This is the right half of the fuselage shell of a 3 kg aircraft that lands on its belly at up to 10 g; 2,000 are needed a year. Measured from the wing's leading edge (x forward) and the belly (z up), it meets the left half at y=0 and a wired side frame, which carries the flight loads, at y=-44 with its foot at z=43, and holds a firewall 56 wide (x=-290, z=115 to 195) and a battery stop 90 wide (x=282, z=53 to 105), both 6 thick. The wing's flat underside, 245 long, sits at z=167, a hatch covers the nose above z=116, its edge sweeping up at a radius of 75 from x=165 to x=90, and both halves share a 56×0.8 belly skid, an 84×46×3 window at x=72 with two screw blocks, an 8 mm probe sleeve drooping 19° from (351,65), a 6 mm aerial foot raked 34° from (54,182) and a 10×3 magnet at x=321. A 35 mm motor on a cross 42 wide stands behind the firewall, centred on z=166; its leads and cooling air come through a 26×13 slot in the firewall, centred on z=135; two plywood cheeks, 48 over their outer faces, run forward from the firewall; and a 42×40 belly camera goes in above the window.

The frame inside carries the flight loads, so the shell only has to give shape, spread the landing and hold its neighbours in place. Moulded bead foam does that cheaply at 2,000 a year. The wall is 5 mm thick and the floor 7 mm, of which the skid's flat leaves about 5.2 mm at the seam.

Parting the shell on the centre plane lets the half leave its mould sideways, with 2.5° of draft at the seam and 2° on ribs and pads, and lets it close over a frame that is already wired. Six pads 16 mm across and two larger bosses reach in to the side frame and take the glue. Four floor ribs, 4 mm thick at the seam, end about half a millimetre below the frame's foot, so a hard landing that closes that gap bears on the frame there too, but only in part. The frames' 3 mm edges meet the eight ribs of both halves on about 170 mm², and bead foam crushes at about 0.3 MPa, so the ribs pass on some 50 N of the 294 N that 3 kg makes at 10 g. The other 244 N go through the glued pads and bosses in shear: 0.1 MPa on the twelve pads alone, which the foam bears.

Grooves hold the firewall and the battery stop by their edges. Probe sleeve and aerial foot lie half in each shell, so the halves close round them; the magnet is glued in from above. The skid is glued to a flat and stands 0.8 mm proud of the foam ahead of it. The belly curves up to both sides, so the flat is only about 30 to 50 mm wide under the skid's 56. That leaves up to about 1.4 mm open under the skid's edges, which glue must fill, or they catch on the ground and peel. The window sits in a recess, 1 mm higher than the skid's face, where it scoops no soil.

The model, in CadQuery:

```python
"""Pod half right."""

import math
import cadquery as cq

SIDES = (1, -1)  # left, right
DRAFT = 2  # foam mouldings
SEAM_DRAFT = 2.5  # where a foam skin leaves its seam
GLUE = 0.1  # bond line
POD_ROWS = [
    (-309, 30, 107, 199, 5, 3.5),
    (-303, 34, 96, 203, 5, 3.5),
    (-273, 44, 66, 203, 5, 3.5),
    (-228, 54, 35, 200, 5, 4),
    (-163, 60, 12, 196, 5, 4),
    (-73, 62, 0, 190, 5, 4),
    (26, 62, -1, 183, 4.5, 4),
    (96, 63, -1, 181, 3.6, 4),
    (176, 64, 2, 179, 3.2, 3.6),
    (246, 60, 8, 170, 3, 3),
    (296, 49, 18, 153, 2.8, 2.7),
    (330, 32, 35, 127, 2.4, 2.4),
    (345, 18, 50, 104, 2.2, 2.2),
    (352, 5, 66, 82, 2, 2),
]
POD_WALL, FLOOR_T = 5, 7
ROOM_X = (-281, 335)
RAMP = ((-246, 167), (-276, 207))  # the hump that rises behind the wing
MOTOR_WAY, MOTOR_WAY_Z = 44, (124, 188)
FRAME_PADS = [(-110, 52), (-20, 52), (100, 52), (212, 54), (204, 101), (-30, 146)]
FRAME_PAD_D = 16
WELL_WALL, WELL_BOSS = 4, 16  # round the wells in the left flank, and from the side frame into the pod's wall
FLOOR_RIB_X, FLOOR_RIB = (-140, -80, -10, 170), (4, 41)  # thickness and top: they stiffen the floor, and pass part of a hard landing on to the side frames
SKID_X = (135, -58)
SKID_T = 0.8
SKID_R, SKID_SWEEP = 450, 15  # behind its flat part, SKID_X, the skid follows the belly up, past the 11 degrees at which the tail touches
PORT_X, PORT = 72, (52, 43)  # the belly camera looks out, and goes in, here
WINDOW, WINDOW_Z = (84, 46, 3), 1  # it lies just inside the skid's face, so that it scoops no soil
WINDOW_CORNER, WINDOW_PLAY = 14, 0.3
WINDOW_BLOCK = (16, 54)
WINDOW_SCREW_X = (PORT[0] + WINDOW_BLOCK[0]) / 2
SEAM_Z = 116
SEAM_BEND_X, SEAM_R = 165, 75
MAGNET_X, MAGNET_D, MAGNET_T = 321, 10, 3  # a pair holds the hatch's nose down
PROBE_AT, PROBE_DROOP = (351, 0, 65), 19
PROBE_SLEEVE_D = 8
AERIAL_AT, AERIAL_RAKE = (54, 0, 182), 34
AERIAL_FOOT = (6, 22)  # diameter, length
WING_Z = 167  # its underside
ROOT_CHORD = 245
FLAT_FROM = 0.07
NOSE_Z = 7
PLY, THICK_PLY = 3, 6
FRAME_Y = 41  # inner faces of the side frames
DECK_Z = 53
CHEEK_Y = 21  # inner faces of the two cheeks that tie the firewall to the rear bulkhead
FIREWALL_X = -290
FIREWALL_W, FIREWALL_Z, FIREWALL_CORNER = 56, (115, 195), 12
STOP_X, STOP, STOP_CORNER = 282, (90, 52), 14  # a bulkhead that covers the pack's whole face, between it and the probe
MOTOR_NUT = (3, 6, 10, 0.9, 4.2)
LINK_AT, LINK_WELL = (-141.6, 112), (40, 18)  # the motor's arming link: x and z on the left side frame
SINK_AT, SINK_WELL = (40, 106), (46, 26)  # the video transmitter's fins stand in the airstream on the left flank


def between(a, b):
    return (a + b) / 2


def even(rows, count):
    """Rows at even steps, on curves that pass through the given ones and never overshoot."""
    steps = [math.hypot(b[0] - a[0], max(abs(v - u) for u, v in zip(a[1:4], b[1:4]))) for a, b in zip(rows, rows[1:])]
    rates = [[(v - u) / h for u, v in zip(a, b)] for a, b, h in zip(rows, rows[1:], steps)]
    slopes = [rates[0], *([2 * p * q / (p + q) if p * q > 0 else 0 for p, q in zip(a, b)] for a, b in zip(rates, rates[1:])), rates[-1]]
    out = []
    for i in range(count):
        s, k = i * sum(steps) / (count - 1), 0
        while k < len(steps) - 1 and s > steps[k]:
            s, k = s - steps[k], k + 1
        t, h = s / steps[k], steps[k]
        out.append([(1 + 2 * t) * (1 - t) ** 2 * a + t * (1 - t) ** 2 * h * p + t * t * (3 - 2 * t) * b + t * t * (t - 1) * h * q
                    for a, b, p, q in zip(rows[k], rows[k + 1], slopes[k], slopes[k + 1])])
    return out


def flank(x, half, z0, z1, n_top, n_bottom, seam=0):
    """Half of a section, from the lower seam round the left side to the upper one; it leaves both at the draft."""
    mid, high, lean, spans = between(z0, z1), (z1 - z0) / 2, math.tan(math.radians(SEAM_DRAFT)), 16
    fine = []
    for k in range(401):
        turn = math.pi * (k / 400 - 0.5)
        power = 2 / (n_top if turn > 0 else n_bottom)
        y = (half - seam) * math.cos(turn) ** power if 0 < k < 400 else 0
        fine.append(cq.Vector(x, seam + y, mid + math.copysign(abs(math.sin(turn)) ** power, turn) * (high - y * lean)))
    run = [0]
    for a, b in zip(fine, fine[1:]):
        run.append(run[-1] + (b - a).Length)
    points = [fine[0]]
    for k in range(1, spans):
        s = run[-1] * k / spans
        i = sum(r <= s for r in run) - 1
        points.append(fine[i] + (fine[i + 1] - fine[i]) * ((s - run[i]) / (run[i + 1] - run[i])))
    points.append(fine[-1])
    ways = [cq.Vector(0, way, lean).normalized() * (run[-1] / spans) for way in SIDES]
    return cq.Edge.makeSpline(points, tangents=ways, parameters=list(range(spans + 1)), scale=False)


def hull(rows, seam=0):
    """The solid through those sections: its left half."""
    edges = [flank(*row, seam) for row in rows]
    wires = [cq.Wire.assembleEdges([e, cq.Edge.makeLine(e.endPoint(), e.startPoint())]) for e in edges]
    return cq.Workplane(obj=cq.Solid.makeLoft(wires))


def pod_rows(wall=0, x=(-math.inf, math.inf), floor=None):
    """The pod's sections between two stations, set in by a wall, which may be thicker at the floor."""
    fine = even(POD_ROWS, 200)
    rows = []
    for before, row, after in zip([fine[0], *fine], fine, [*fine[1:], fine[-1]]):
        thick = [t * math.hypot(1, (after[i] - before[i]) / (after[0] - before[0])) for i, t in enumerate((wall, floor or wall, wall), 1)]
        if x[0] <= row[0] <= x[1]:
            rows.append((row[0], row[1] - thick[0], row[2] + thick[1], row[3] - thick[2], *row[4:]))
    return even(rows, 16 + len(rows) // 8)


def above_seam():
    """All that lies on the hatch's side of its seam."""
    x = SEAM_BEND_X - SEAM_R
    return (
        cq.Workplane(origin=(x, 0, SEAM_Z))
        .box(450 - x, 300, 300 - SEAM_Z, centered=(False, True, False))
        .edges("<X and <Z")
        .fillet(SEAM_R)
    )


def rounded(length, height, corner=0):
    outline = cq.Sketch().rect(length, height)
    return outline.vertices().fillet(corner) if corner else outline


def drafted(at, y, reach, length, height, corner=0):
    """A drafted block that starts at y and widens outward; at is the aircraft's x and z."""
    grow = reach * math.tan(math.radians(DRAFT))
    foot = rounded(length, height, corner)
    end = rounded(length + 2 * grow, height + 2 * grow, corner + grow if corner else 0)
    return (
        cq.Workplane("XZ", origin=(at[0], y, at[1]))
        .placeSketch(foot, end.moved(cq.Location(cq.Vector(0, 0, -reach))))
        .loft()
    )


def across(x, z, width, height, corner, amount):
    """A rounded plate that stands across the pod."""
    return cq.Workplane("YZ", origin=(x, 0, z)).placeSketch(rounded(width, height, corner)).extrude(amount)


def under_skid(lift):
    def spot(sweep):
        turn = math.radians(-90 - sweep)
        return SKID_X[1] + (SKID_R - lift) * math.cos(turn), SKID_R + (SKID_R - lift) * math.sin(turn)

    end = spot(2 * SKID_SWEEP)
    return (
        cq.Workplane("XZ")
        .moveTo(SKID_X[1], lift)
        .threePointArc(spot(SKID_SWEEP), end)
        .lineTo(end[0], -20)
        .lineTo(400, -20)
        .lineTo(400, lift)
        .close()
        .extrude(100, both=True)
    )


WINDOW_TOP = WINDOW_Z + WINDOW[2]
WINDOW_SCREWS = [(PORT_X + side * WINDOW_SCREW_X, 0) for side in SIDES]


def pod_skin():
    """The left half's outside, with the seat for the skid."""
    return hull(pod_rows()).cut(under_skid(SKID_T))


def pod_hollows():
    """All that the mould's core takes out of the left half."""
    hollows = hull(pod_rows(POD_WALL, ROOM_X, FLOOR_T), seam=-1)

    # pads that the side frame is glued to
    pad_r = FRAME_PAD_D / 2
    for x, z in FRAME_PADS:
        pad = cq.Solid.makeCone(
            pad_r, pad_r + 25 * math.tan(math.radians(DRAFT)), 25, cq.Vector(x, FRAME_Y + PLY, z), cq.Vector(0, 1, 0)
        )
        hollows = hollows.cut(cq.Workplane(obj=pad))

    # walls of the wells for the arming link and the transmitter's fins
    for at, (length, height) in ((LINK_AT, LINK_WELL), (SINK_AT, SINK_WELL)):
        hollows = hollows.cut(
            drafted(at, FRAME_Y + PLY, WELL_BOSS, length + 2 * WELL_WALL, height + 2 * WELL_WALL, 5 + WELL_WALL)
        )

    # floor ribs
    for x in FLOOR_RIB_X:
        hollows = hollows.cut(drafted((x, 0), -2, 70, FLOOR_RIB[0], 2 * FLOOR_RIB[1]))

    # beds of the window's blocks
    for at in WINDOW_SCREWS:
        hollows = hollows.cut(drafted(at, -2, 70, WINDOW_BLOCK[0] + 8, 2 * (WINDOW_TOP + THICK_PLY + 4)))

    # the magnet's ledge
    hollows = hollows.cut(
        cq.Workplane(origin=(MAGNET_X + 3, 0, SEAM_Z)).box(MAGNET_D + 14, 100, 2 * (MAGNET_T + 4))
    )

    # rib that takes the battery stop's edge
    stop_z = DECK_Z + STOP[1] / 2
    hollows = hollows.cut(
        drafted((STOP_X + THICK_PLY / 2, stop_z), STOP[0] / 2 - 5, 20, THICK_PLY + 8, STOP[1] - 10, 3)
    )
    hollows = hollows.union(
        across(STOP_X - GLUE, stop_z, STOP[0] + 2 * GLUE, STOP[1] + 2 * GLUE, STOP_CORNER + GLUE, THICK_PLY + 2 * GLUE)
    )

    # the hump's front wall
    hollows = hollows.cut(
        cq.Workplane("XZ")
        .polyline([*RAMP, *[(x - 10, z) for x, z in RAMP[::-1]]])
        .close()
        .extrude(80, both=True)
    )

    # wing seat
    hollows = hollows.union(
        cq.Workplane("XZ")
        .bezier([(-FLAT_FROM * ROOT_CHORD + 1, WING_Z), (-7, WING_Z), (0.8, WING_Z + 1), (1, WING_Z + NOSE_Z)])
        .lineTo(3, 220)
        .lineTo(RAMP[1][0], 220)
        .lineTo(*RAMP[1])
        .lineTo(*RAMP[0])
        .close()
        .extrude(80, both=True)
    )
    hollows = hollows.union(above_seam())

    # way to the motor
    hollows = hollows.union(
        across(FIREWALL_X, between(*MOTOR_WAY_Z), MOTOR_WAY, MOTOR_WAY_Z[1] - MOTOR_WAY_Z[0], 7, -30)
    )

    # room for the cheeks
    firewall_z, firewall_h = between(*FIREWALL_Z), FIREWALL_Z[1] - FIREWALL_Z[0]
    hollows = hollows.union(
        across(FIREWALL_X + 1, firewall_z, 2 * (CHEEK_Y + PLY + 1), firewall_h - 10, 4, 18)
    )

    # the firewall's groove
    hollows = hollows.union(
        across(
            FIREWALL_X - GLUE, firewall_z, FIREWALL_W + 2 * GLUE, firewall_h + 2 * GLUE, FIREWALL_CORNER, THICK_PLY + 2 * GLUE
        )
    )

    # the camera's port, its window and the window's blocks
    hollows = hollows.union(cq.Workplane(origin=(PORT_X, 0, 0)).box(*PORT, 40))
    hollows = hollows.union(
        cq.Workplane(origin=(PORT_X, 0, WINDOW_TOP + GLUE))
        .placeSketch(rounded(WINDOW[0] + 2 * WINDOW_PLAY, WINDOW[1] + 2 * WINDOW_PLAY, WINDOW_CORNER + WINDOW_PLAY))
        .extrude(-6)
    )
    for x, y in WINDOW_SCREWS:
        place = cq.Workplane(origin=(x, y, WINDOW_TOP - GLUE))
        hollows = hollows.union(
            place.box(
                WINDOW_BLOCK[0] + 2 * GLUE, WINDOW_BLOCK[1] + 2 * GLUE, THICK_PLY + 2 * GLUE,
                centered=(True, True, False), combine=False,
            )
        )
        hollows = hollows.union(
            place.cylinder(20, MOTOR_NUT[2] / 2 + 1, centered=(True, True, False), combine=False)
        )

    # the magnet, the probe and the aerial
    hollows = hollows.union(
        cq.Workplane(origin=(MAGNET_X, 0, SEAM_Z)).cylinder(2 * MAGNET_T, MAGNET_D / 2 + GLUE)
    )
    hollows = hollows.union(
        cq.Workplane()
        .cylinder(70, PROBE_SLEEVE_D / 2 + GLUE)
        .rotate((0, 0, 0), (0, 1, 0), 90 + PROBE_DROOP)
        .translate(PROBE_AT)
    )
    return hollows.union(
        cq.Workplane()
        .cylinder(50, AERIAL_FOOT[0] / 2 + GLUE)
        .rotate((0, 0, 0), (0, 1, 0), -AERIAL_RAKE)
        .translate(AERIAL_AT)
    )


def pod_shell():
    return pod_skin().cut(pod_hollows())


result = pod_shell().mirror("XZ")
```
